In a mower's height adjuster, an acetal sleeve turns and a motor carrier rises or falls on it. This part joins the two. Datum: the carrier's top rim, on the common axis.

- Sleeve: six-start outside thread, lead 48 mm, root radius 31.8 mm, crest radius 34.4 mm; each thread is 2.2 mm wide at its crest, with 30° flanks. One of the six grooves is closed at its mouth by a lug.
- The thread must start in one position only.
- Carrier: rim 92 mm across, with two ears at radius 51 mm holed for 2.9 mm screws.
- It slides in a bore of 92.7 mm, with slots 7.6 mm wide for the ears.
- At the highest setting a flange on the sleeve is 17 mm above the datum; travel must end there.
- A 4 mm motor lead passes at radius 40.5 mm, 150° from one ear.
- Load: 11 N hanging; 74 N upward if the mower grounds on its cutter.
- 60,000 a year.

A full inside thread would have to be unscrewed from its mould. The loads don't ask for one, so short teeth do the work, and both mould halves draw straight.

Five teeth, each spanning 24°, stand 60° apart and don't overlap. The sixth is left out where the sleeve's lug must pass, so the thread enters in one way only. They reach 2.3 mm into the thread, with 0.15 mm of play at each flank along the axis. Even 74 N is only 15 N a tooth.

PA6 is chosen because it runs well against the acetal sleeve, better than acetal on itself.

A 2.4 mm base plate lies on the carrier's rim, with two ears for the screws. The tube above it ends at 17 mm, where it meets the sleeve's flange and so is the upper stop. A 5.6 mm slot, open at the rim, lets the motor's lead be laid in with its plug already on.

The model, in CadQuery:

```python
"""Nut ring. The carrier's top rim is at z = 111, and z points up; the lead's 150° is counted from the ear on +x."""

import math
import cadquery as cq

WALL = 2.4
SMALL = (2.3, 3.3, 6.4)
CUP_R = 46
CUP_Z = (25.5, 111)
EAR_R = 51
THREAD_R, LEAD, STARTS, THREAD_CREST, THREAD_FLANK = (31.8, 34.4), 48, 6, 2.2, 30
NUT_HEIGHT = 17
CUTTER_LEAD = (40.5, 150)
TOOTH_SPAN = 24


def slope(degrees):
    return math.tan(math.radians(degrees))


def polar(r, degrees):
    return r * math.cos(math.radians(degrees)), r * math.sin(math.radians(degrees))


def cone(z0, z1, d, draft):
    """A round boss or hole that is d across at z1 and widens toward z0."""
    height = abs(z1 - z0)
    direction = cq.Vector(0, 0, 1 if z1 > z0 else -1)
    return cq.Workplane(obj=cq.Solid.makeCone(d / 2 + height * slope(draft), d / 2, height, cq.Vector(0, 0, z0), direction))


def thread_widths():
    """The sleeve's thread along the axis: at its root and at its crest."""
    return THREAD_CREST + 2 * (THREAD_R[1] - THREAD_R[0]) * slope(THREAD_FLANK), THREAD_CREST


def tooth_z():
    return CUP_Z[1] + 4.4


def tooth_turns():
    """The last tooth is left out, and the sleeve's lug passes there alone: the thread enters in one way only."""
    return [k * 360 / STARTS for k in range(STARTS - 1)]


z0, (root, crest), (wide, narrow) = CUP_Z[1], THREAD_R, thread_widths()
pitch, play = LEAD / STARTS, 0.15
section = [(root + 0.3, (pitch - wide) / 2 + 0.3 * slope(THREAD_FLANK) - play), (crest + 0.7, (pitch - narrow) / 2 + 0.7 * slope(THREAD_FLANK) - play)]

rim = cq.Workplane("XY", origin=(0, 0, z0))
nut = rim.circle(CUP_R - 0.3).extrude(WALL)
nut = nut.union(rim.slot2D(2 * EAR_R + SMALL[2], SMALL[2]).extrude(WALL))
nut = nut.cut(rim.pushPoints([(EAR_R, 0), (-EAR_R, 0)]).circle(SMALL[1] / 2).extrude(WALL))
# The motor's lead is laid in from the rim
lead_r, lead_angle = CUTTER_LEAD
nut = nut.cut(rim.pushPoints([polar(1.2 * lead_r, lead_angle)]).slot2D(0.4 * lead_r + 5.6, 5.6, lead_angle).extrude(WALL))

nut = nut.union(cone(z0 + 1, z0 + NUT_HEIGHT, 2 * crest + 4.4, 0.6))
nut = nut.cut(cone(z0 + NUT_HEIGHT + 1, z0 - 1, 2 * crest + 0.5, 0.6))

tooth = cq.Workplane(obj=cq.Solid.makeLoft([
    cq.Wire.makePolygon(
        [cq.Vector(*polar(r, turn), tooth_z() + turn * LEAD / 360 + way * half)
         for way, order in ((1, section), (-1, section[::-1])) for r, half in order],
        close=True,
    )
    for turn in range(-TOOTH_SPAN // 2, TOOTH_SPAN // 2 + 1, TOOTH_SPAN // 4)
]))
for turn in tooth_turns():
    nut = nut.union(tooth.rotate((0, 0, 0), (0, 0, 1), turn))

result = nut
```
